Please design the piece that holds a charging jack down on top of a prosthetic forearm socket. The jack is a metal cylinder of 6 mm diameter that lies on a flat seat. An M3 threaded insert sits in the seat, 8.5 mm to one side of the jack's axis; take it as the datum.

Along the jack, the seat runs 6.5 mm one way from the insert and 8 mm the other way, where a block takes the plug's push. Across the jack, it ends 5 mm beyond the insert and 5 mm beyond the jack's axis. A cable tie takes the pull, so this piece only has to stop the jack from lifting or rattling. It sees sweat and sleeves. Yearly need: 30.

A jack that must not rattle wants a spring force, so one strip of stainless spring steel 301 does the whole job. It is laser-cut and tumbled; its foot is bent and its end curled. No press die is needed.

The strip is 0.25 mm thick and 9 mm wide, which fits the 14.5 mm of seat. Its curl has an inside radius of 2.9 mm and leaves 5.8 mm over the seat. The 6 mm jack therefore lifts it by 0.2 mm and is pressed down, by an estimated 4 to 5 N: the strip bends from the edge of the screw's head, 5.7 mm from the jack's axis, and gives about 0.04 mm per newton.

The free end reaches 1.5 mm below the curl's middle, so the jack cannot roll out sideways. On the other side the strip turns through a 1.2 mm inside radius into a flat foot. The foot ends 12 mm from the jack's axis and has a 3.4 mm hole for the M3 screw.

CAD program (CadQuery, mm):

```python
"""Jack clip. Parks the charging jack on top of the socket.

The origin lies on the seat, under the jack's axis; X runs along the jack, Z up from the seat, and the insert is at Y = -8.5.
"""

import cadquery as cq

CLEAR_M3 = 3.4
JACK_D = 6
CLIP_T = 0.25
CLIP_W = 9
CLIP_R = 1.2
CLIP_TAB = 12
CLIP_LIP = 1.5
CLIP_SCREW = -8.5
CLIP_GRIP = JACK_D / 2 - 0.1

r = CLIP_GRIP
corner = (-r - CLIP_T - CLIP_R, CLIP_R + CLIP_T)

clip = (
    cq.Workplane("YZ")
    .moveTo(-CLIP_TAB, 0)
    .lineTo(corner[0], 0)
    .tangentArcPoint((-r, corner[1]), relative=False)
    .lineTo(-r, r)
    .threePointArc((0, 2 * r), (r, r))
    .lineTo(r, r - CLIP_LIP)
    .lineTo(r + CLIP_T, r - CLIP_LIP)
    .lineTo(r + CLIP_T, r)
    .threePointArc((0, 2 * r + CLIP_T), (-r - CLIP_T, r))
    .lineTo(-r - CLIP_T, corner[1])
    .tangentArcPoint((corner[0], CLIP_T), relative=False)
    .lineTo(-CLIP_TAB, CLIP_T)
    .close()
    .extrude(CLIP_W / 2, both=True)
)

screw_hole = (
    cq.Workplane("XY")
    .center(0, CLIP_SCREW)
    .circle(CLEAR_M3 / 2)
    .extrude(CLIP_T)
)

result = clip.cut(screw_hole)
```
